A robot's wrist tilts between two arms of a fork. A reducer carries one side; I need the pivot for the other. Distances run outward along the axis from the wrist's middle.

The wrist holds a ball bearing, 17 × 26 × 5 mm, from 15 to 20 mm, pressed in by its outer ring. The fork's arm is 5 mm thick, from 21 to 26 mm, with a 27 mm bore and three M2.5 threads on a 33 mm circle. Outside it is a round recess 42 mm across, free up to 34 mm. A motor lead of 3.2 mm and a flat one of 0.8 mm pass along the axis inside a nylon bush, 12 mm across, and bend away at the outer end.

The pivot goes in from outside once the wrist is in place. It carries up to 350 N across its axis, and the bearing must be free to settle lengthwise. Yearly need: 20.

The cables need the middle, so the pivot is a hollow pin. I turn it from 6061 with both seats in one chucking, so that bearing and fork bore share an axis.

The inner end is a 17 mm journal, 0.01 mm under size, so the bearing's ring slides on it. A 19.5 mm shoulder starts at 20.3 mm and leaves the bearing 0.3 mm of end float. Next comes the 27 mm spigot that fills the fork's bore, then a flange 39 mm across and 2.5 mm thick with three 2.9 mm holes. With its screw heads it ends at 31 mm, inside the free 34.

The bore is 12 mm for the bush and flares to 15 mm outside, where the leads bend away.

That leaves a 2.5 mm wall under the bearing. 350 N acts 3.5 mm from the fork's arm: 1.2 N m on a section modulus of 363 mm³, or 3.4 MPa. Aluminium is ample.

The part in FreeCAD (millimetres):

```python
"""J5 pin."""

import math
import FreeCAD as App
import Part
from FreeCAD import Vector

SLOT_HALF = 21
PIN_PCD = 33
WRIST_HALF = 20
FIT = 0.03
SLIDING = 0.01
FLOAT = 0.3
CLEAR = {1.6: 1.8, 2: 2.4, 2.5: 2.9, 3: 3.4, 4: 4.5, 5: 5.5, 6: 6.6, 8: 9, 10: 11, 12: 13.5}
CENTRE = (0, 0)
WAYS = {"x": Vector(1, 0, 0), "y": Vector(0, 1, 0), "z": Vector(0, 0, 1)}


def polar(pcd, angles, centre=CENTRE, start=0):
    """Points on a bolt circle, by count or by their angles."""
    angles = [start + 360 * k / angles for k in range(angles)] if isinstance(angles, int) else angles
    return [(centre[0] + pcd / 2 * math.cos(math.radians(a)), centre[1] + pcd / 2 * math.sin(math.radians(a))) for a in angles]


def turned(profile):
    """Revolves a profile of (diameter, place along the axis) points."""
    points = [Vector(d / 2, y, 0) for d, y in profile]
    section = Part.Face(Part.makePolygon(points + points[:1]))
    return section.revolve(Vector(0, 0, 0), WAYS["y"], 360)


def holes(d, centres, start, end):
    return [Part.makeCylinder(d / 2, end - start, Vector(x, start, z), WAYS["y"]) for x, z in centres]


face = SLOT_HALF + 5
pin = turned([(12, WRIST_HALF - 5), (16.2, WRIST_HALF - 5), (17 - SLIDING, WRIST_HALF - 4.6), (17 - SLIDING, WRIST_HALF + FLOAT), (19.5, WRIST_HALF + FLOAT), (19.5, SLOT_HALF), (26.2, SLOT_HALF), (27 - FIT, SLOT_HALF + 0.4),
              (27 - FIT, face), (39, face), (39, face + 2.5), (15, face + 2.5), (12, face + 1)])
pin = pin.cut(holes(CLEAR[2.5], polar(PIN_PCD, 3), face, face + 2.5))

result = pin
Part.show(result)
```
